An exercise bike's cranks are each held by a nut at the bottom of a threaded recess. This part closes the recess.

- Recess: M22 x 1 thread, 8.5 mm deep from the crank's outer face. The thread is for a puller and must stay undamaged.
- Inside, on the recess's axis: a nut 14 mm across flats, whose top is 2 mm below the face; a shaft end 1 mm below the face; and the nut's flange, 19.5 mm across, whose top is 8.6 mm below the face.
- The crank's face round the recess is flat to about 39 mm across.
- Goes in by hand. The owner must get it out with a coin to retighten the nut.
- Sweat and shoes touch it.
- Needed: 8,000 a year.

Rubber can grip a thread without harming it, so the cap is EPDM and simply pushes in. Its skirt is 22.6 mm across under the head, and two barbs reach 23.2 mm to catch in the M22 thread.

The nut sets the inside. It measures 16.2 mm over its corners, and a hollow of 17 mm clears it only while the cap is free. The thread's crests are 20.9 mm across and the skirt's wall is then 2.8 mm, so in the recess such a hollow closes to about 15.3 mm: 0.9 mm too small, and the skirt jams on the nut's corners. The hollow is therefore 19.5 mm across, which leaves about 17 mm even at the barbs. The skirt is 7.5 mm deep and ends about 1 mm above the nut's flange. The hollow runs 1.5 mm up into the head, which leaves 2.5 mm over the shaft's end.

A slot in the head doesn't get the cap out: the cap has no thread to turn out by, and a coin's round rim is 1 mm deep only at the middle of a 1 mm slot, so it slips out of the rubber. The head therefore has a notch under its edge, 18 mm wide, 2 mm high and 4 mm deep toward the skirt. To make room for it, the head is 31 mm across, which covers the thread's mouth even behind the notch, and 4 mm thick; its top edge is rounded by 1.5 mm so that shoes pass over it. A coin 24 mm across, pushed into the notch, reaches 8 mm inside the edge of the crank's face and stands 16 mm out beyond it. Pressed down there, it tips over that edge and lifts the cap. The cap goes in with its notch pointing away from the crank's arm, which would stop the coin.

The cap is pressed in a shut mould that parts under the head; the barbs strip out of it.

The part in FreeCAD (millimetres):

```python
"""Crank cap. With a notch for a coin."""

import math
import FreeCAD as App
import Part
from FreeCAD import Vector

PLUG_TIGHT, PLUG_BARB = 0.3, 0.6
PULLER_D = 22
HEAD_D = 31
NOTCH_L, NOTCH_W, NOTCH_H = 4, 18, 2


def drafted(r, z0, z1, draft):
    """A round boss from z0 to z1 that narrows on its way."""
    height = abs(z1 - z0)
    tip = r - height * math.tan(math.radians(draft))
    return Part.makeCone(r, tip, height, Vector(0, 0, z0), Vector(0, 0, z1 - z0))


def plug(head, bore, depth, wall=2, skirt=3, edge=0.8):
    """A rubber cap; its hollow skirt is tight in the bore, and has two barbs."""
    cap = drafted(head / 2, 0, wall, 1)
    cap = cap.makeFillet(edge, [e for e in cap.Edges if e.BoundBox.ZMin > wall - 0.01])
    cap = cap.fuse(drafted(bore / 2 + PLUG_TIGHT, 0, -depth, 0.6))
    for z in (1.5, depth - 3):
        cap = cap.fuse(drafted(bore / 2 + PLUG_BARB, -z, -z - 2.5, 18))
    return cap.cut(drafted(bore / 2 - skirt, -depth, max(wall - 2.5, 0), 0.6))


# Under the head's edge, on the side away from the crank's arm
notch = Part.makeBox(
    NOTCH_L + 1, NOTCH_W, NOTCH_H + 1, Vector(-HEAD_D / 2 - 1, -NOTCH_W / 2, -1)
)

# The skirt's hollow, 19.5 across, clears the nut's corners when the thread squeezes it
result = plug(HEAD_D, PULLER_D, 7.5, 4, 1.25, 1.5).cut(notch).removeSplitter()
Part.show(result)
```
